A small underwater thruster's propeller hub spins on two ceramic bearings, and needs a fixed axle to carry them. The axle stands on the end of a closed acetal cup.

From the cup's flat end face, 12 mm across:
- going in, a blind hole 5 mm wide and 9.5 mm deep, crossed 4.5 mm down by a 2 mm hole for a 2 x 12 pin; the cup is 13 mm across there;
- going out, the bearings (5 x 13 x 4, inner rings 7.5 mm outside) with a 1 mm shim between them fill 2 to 11 mm;
- the guard's nose leaves room up to 27 mm.

Thrust is 46 N either way, at 2600 rpm, with sea water and silt all round. The bearings' inner rings must be clamped, and come off for service. 900 a year.

The axle lives wet, so it is 316 stainless, turned from bar and passivated.

Its root is 5.05 mm thick, a light press in the 5 mm hole. Acetal relaxes, so the press alone won't hold for years: a 2 mm pin through a 1.98 mm hole locks it. Thrust puts 46 N on 2 × 7 mm² of acetal under the pin, about 3.3 MPa.

A collar 7.2 mm across and 2 mm thick rests on the cup's face and sets the bearings' place. It is smaller than the inner rings, so it never rubs on the turning ones.

The 5 mm seat ends 0.3 mm short of the bearing stack, so an M4 self-locking nut clamps the rings and not the shaft's step. The thread ends 17.5 mm out, past the nut's nylon and well inside the nose. Seat and thread are cut in one chucking, so the nut pulls square.

The part in OpenSCAD (millimetres):

```openscad
// Stub shaft. Pressed and pinned into the cup's end; the nut clamps both bearings' inner rings and their shim against its collar.
// z runs along the axle, out of the cup, whose end face lies at z = -14.

$fn = 96;

PROP_BEARINGS = [-12, -7];
STUB_SEAT = [-23, -14];
STUB_PIN = [2, 12];
STUB_PIN_Z = -18.5;
STUB_END = 3.5;
STUB_PIN_HOLE = STUB_PIN[0] - 0.02;

tip = STUB_SEAT[0];
collar = STUB_SEAT[1];
seat = PROP_BEARINGS[1] + 3.7;
end = STUB_END;
r = 2.525;

difference() {
    rotate_extrude()
        polygon([
            [0, tip], [r - 0.4, tip], [r, tip + 0.8], [r, collar],
            [3.6, collar], [3.6, PROP_BEARINGS[0]], [2.5, PROP_BEARINGS[0]],
            [2.5, seat - 0.3], [2.2, seat], [1.5, seat], [1.5, seat + 1.1],
            [2, seat + 1.1], [2, end - 0.5], [1.5, end], [0, end]
        ]);

    translate([0, 0, STUB_PIN_Z])
        rotate([0, 90, 0])
            cylinder(d = STUB_PIN_HOLE, h = 6, center = true);
}
```
